- Carries a 17.5 kg swinging bell between two bearings. Datum: the swing axis and the middle of the beam.
- Bearings: 30 mm long, inner faces 326 mm each side of the middle. Separate journals have 16.02 mm spigots, 40 mm long, for the beam's ends.
- Bell: a flat tang, 52 × 14 mm with round ends, stands up through the middle to 24 mm above the axis. The bell's crown begins 21 mm below the axis. An M12 bolt crosses the tang on the axis.
- A 22 mm sleeve round that bolt bears on the tang's back face.
- Rope lever: 180 mm to one side, with an 18 mm square foot 18 mm long, its corners rounded to 4 mm radius, a collar seated 15.5 mm above the axis and an M12 stud below.
- Loads: up to 450 N on the bearing nearer the lever; a 300 N snatch at the lever, turning the beam with 98 Nm.
- Outdoors, painted yearly; 60 a year.

Sixty beams a year do not pay for forging dies, so this one is sawn from S355 flat bar and milled. It is 650 mm long, 1 mm short of each bearing, and 30 mm thick.

The depth is 36 mm round the slot, which leaves 3 mm above the crown. It falls to 31 mm at the lever, where the top is level for the collar, and to 28 mm at the ends.

The slot is 52.5 × 14.5 mm, set back so that the tang lies flat on the front cheek. The front cheek has a 12.5 mm bolt hole and the back one a 22.5 mm hole for the sleeve.

The lever's socket is 18.1 mm square and 20 mm deep, so the collar seats before the foot touches bottom. Bending is worst here: 450 N at the bearing × 161 mm, on about 1,750 mm³, is 41 MPa. Each end has a 16 mm hole, 44 mm deep, for a press fit.

The part in FreeCAD (millimetres):

```python
"""Headstock."""

import FreeCAD as App
import Part
from FreeCAD import Vector

TANG_W = 52
TANG_T = 14
BOLT_HOLE = 12.5
BAR_L = 650
BAR_ROWS = [(45, 36, 1), (160, 31, 3.5), (200, 31, 4), (300, 28, 5.5), (BAR_L / 2, 28, 5.5)]
BAR_T = 30
SLOT_PLAY = 0.5  # all behind the tang, which lies on the front cheek
SLOT_W, SLOT_T, SLOT_Y = TANG_W + SLOT_PLAY, TANG_T + SLOT_PLAY, SLOT_PLAY / 2
SLEEVE_HOLE = 22.5
LEVER_X, SEAT = -180, BAR_ROWS[1][1] / 2
SOCKET, SOCKET_R, SOCKET_DEPTH, SHANK_HOLE = 18.1, 3.5, 20, 13
SPIGOT_D, SPIGOT_L = 16, 40  # turned apart and pressed in, as the bar is too long for the lathe
SPIGOT_HOLE = SPIGOT_L + 4


def section(x, depth, edge):
    y, z = BAR_T / 2, depth / 2
    points = [
        Vector(x, y, edge - z),
        Vector(x, y, z - edge),
        Vector(x, y - edge, z),
        Vector(x, edge - y, z),
        Vector(x, -y, z - edge),
        Vector(x, -y, edge - z),
        Vector(x, edge - y, -z),
        Vector(x, y - edge, -z),
    ]
    return Part.makePolygon(points + points[:1])


sections = [
    section(x, depth, edge)
    for x, depth, edge in [(-x, *size) for x, *size in BAR_ROWS[::-1]] + BAR_ROWS
]
bar = Part.makeLoft(sections, True, True)

r = SLOT_T / 2
c = SLOT_W / 2 - r
a, b = Vector(-c, SLOT_Y - r, -BAR_T), Vector(c, SLOT_Y - r, -BAR_T)
d, e = Vector(c, SLOT_Y + r, -BAR_T), Vector(-c, SLOT_Y + r, -BAR_T)
slot_wire = Part.Wire(
    [
        Part.LineSegment(a, b).toShape(),
        Part.Arc(b, Vector(c + r, SLOT_Y, -BAR_T), d).toShape(),
        Part.LineSegment(d, e).toShape(),
        Part.Arc(e, Vector(-c - r, SLOT_Y, -BAR_T), a).toShape(),
    ]
)
slot = Part.Face(slot_wire).extrude(Vector(0, 0, 2 * BAR_T))
shank_hole = Part.makeCylinder(SHANK_HOLE / 2, 2 * BAR_T, Vector(LEVER_X, 0, -BAR_T))
socket = Part.makeBox(
    SOCKET,
    SOCKET,
    SOCKET_DEPTH,
    Vector(LEVER_X - SOCKET / 2, -SOCKET / 2, SEAT - SOCKET_DEPTH),
)
socket = socket.makeFillet(SOCKET_R, [edge for edge in socket.Edges if edge.BoundBox.ZLength > 1])
bar = bar.cut(slot).cut(shank_hole).cut(socket)

bolt_hole = Part.makeCylinder(BOLT_HOLE / 2, BAR_T / 2, Vector(0, 0, 0), Vector(0, -1, 0))
sleeve_hole = Part.makeCylinder(SLEEVE_HOLE / 2, BAR_T / 2, Vector(0, 0, 0), Vector(0, 1, 0))
bar = bar.cut(bolt_hole).cut(sleeve_hole)

for side in (-1, 1):
    spigot_hole = Part.makeCylinder(
        SPIGOT_D / 2, SPIGOT_HOLE, Vector(side * BAR_L / 2, 0, 0), Vector(-side, 0, 0)
    )
    bar = bar.cut(spigot_hole)

result = bar.removeSplitter()
Part.show(result)
```
